Design the body that joins gearmotor, wheel bearings and chassis wall. All lengths run outward from the gearbox's face.

- Gearbox: 60 mm square, corners on 80 mm, pilot 50 × 3 mm, four M5 screws from behind on a 70 mm circle.
- Bearings: two 6203 (17 × 40 × 12), 6 mm apart. The axle's 24 mm shoulder meets the inner one at 30 mm; the wheel hub bears on the outer one at 60 mm.
- Seal: 28 × 42 × 7, running on the hub. The hub's flange begins at 74 mm.
- Wall: a 60.6 mm square opening, its outer face at 40 mm, four M6 screws at ±41 and ±15 mm.

The finished unit, motor first, goes in from outside. The wheel's middle is at 82 mm and carries 192 N, three times that on bumps; peak torque is 34 N m. Mud and paint splash it. We make 600 a year.

Alignment decides the process: both bearings share one 40 mm bore, cut in a single chucking. The piece is turned from 6061 billet in two chuckings, then milled. At 600 a year a casting would still need this machining.

On a bump the outer bearing takes 3 × 192 × 46 / 18 = 1,470 N, so the bore runs unbroken from a shoulder at 30 mm to a circlip groove at 60 mm. The seal has its own 42 mm seat with a shoulder, so it cannot be pressed against the circlip. The nose ends at 71 mm, 3 mm short of the hub's flange.

Behind the wall the body is milled to the gearbox's 60 mm square, so everything passes the opening. The 98 mm flange, 8 mm thick, stops on the outer face. The M5 threads are 14 mm deep; at peak torque each screw carries 34 / (4 × 0.035) = 243 N. Anodising protects it.

The model, in build123d:

```python
"""Bearing housing."""

from build123d import *

HALF = 186
DRIVE_PLATE_T = 6
GEAR_FACE = 152
GEAR_SQUARE = 60
GEAR_CORNER_D = 80
GEAR_PILOT = 50
GEAR_PCD = 70
GEAR_HOLES = [(x * GEAR_PCD / 8 ** 0.5, y * GEAR_PCD / 8 ** 0.5) for x in (-1, 1) for y in (-1, 1)]
BEARING_D = 40
BEARING_W = 12
SPACER_L = 6
BEARING_X = (182, 182 + BEARING_W + SPACER_L)
HUB_X = BEARING_X[1] + BEARING_W
FLANGE_X, FLANGE_D, FLANGE_T, NOSE_D, HOUSING_END = HALF + DRIVE_PLATE_T, 98, 8, 52, 223
FLANGE_HOLES = [(x, y) for x in (-41, 41) for y in (-15, 15)]
SEAL_D = 42
SEAL_W = 7
PITCH = {3: 0.5, 4: 0.7, 5: 0.8, 6: 1, 8: 1.25, 12: 1.75}
CLEAR = {3: 3.4, 4: 4.5, 5: 5.5, 6: 6.6, 8: 9}
Z = Vector(0, 0, 1)
ON = (Align.CENTER, Align.CENTER, Align.MIN)
ADD = Mode.ADD
CUT = Mode.SUBTRACT


def at(point, way=Z, across=None):
    """A place whose z axis points along way."""
    return Plane(origin=tuple(point), z_dir=way, x_dir=across).location


def on_z(points, z, origin=(0, 0)):
    return [(origin[0] + x, origin[1] + y, z) for x, y in points]


def boss(points, way, d, length, mode=ADD):
    with Locations(*[at(p, way) for p in points]):
        Cylinder(d / 2, length, align=ON, mode=mode)


def bore(points, way, d, depth):
    boss(points, way, d, depth, CUT)


def tap(points, way, d, depth, pitch=None):
    """A blind thread, drilled three pitches deeper."""
    pitch = pitch or PITCH[d]
    bore(points, way, d, depth)
    bore(points, way, round(d - pitch, 1), depth + 3 * pitch)


def profile(points, plane=Plane.XZ):
    """A closed outline as a face; on XZ it is the half section (r, z) of a round piece."""
    face = Face(Wire.make_polygon([plane.from_local_coords(p) for p in points]))
    return face if face.normal_at().dot(plane.z_dir) > 0 else -face


def housing_blank():
    """The bearing housing as turned. z = 0 is the gearbox's face. Both bearings share one H7 bore; the seal stops on a shoulder of its own."""
    seat, flange, end, clip = (x - GEAR_FACE for x in (BEARING_X[0], FLANGE_X, HOUSING_END, HUB_X))
    r, seal, pilot = BEARING_D / 2, SEAL_D / 2, GEAR_PILOT / 2
    with BuildPart() as blank:
        revolve(profile([(pilot + 0.5, 0), (GEAR_CORNER_D / 2, 0), (GEAR_CORNER_D / 2, flange), (FLANGE_D / 2, flange), (FLANGE_D / 2, flange + FLANGE_T - 1),
                         (FLANGE_D / 2 - 1, flange + FLANGE_T), (NOSE_D / 2, flange + FLANGE_T), (NOSE_D / 2, end - 1), (NOSE_D / 2 - 1, end), (seal + 0.5, end), (seal, end - 1),
                         (seal, end - SEAL_W), (r + 0.3, end - SEAL_W), (r, end - SEAL_W - 0.6), (r, seat), (r - 3, seat), (r - 3, 3.5), (pilot, 3.5), (pilot, 0.5)]), Axis.Z)
        bore([(0, 0, clip)], Z, 42.5, 2)  # groove for DIN 472 40
    return blank.part


flange = FLANGE_X - GEAR_FACE
with BuildPart() as housing:
    add(housing_blank())
    with BuildSketch():
        Rectangle(FLANGE_D, FLANGE_D)
        Rectangle(GEAR_SQUARE, GEAR_SQUARE, mode=CUT)
    extrude(amount=flange, mode=CUT)
    tap(on_z(GEAR_HOLES, 0), Z, 5, 14)
    bore(on_z(FLANGE_HOLES, flange), Z, CLEAR[6], FLANGE_T)

result = housing.part
```
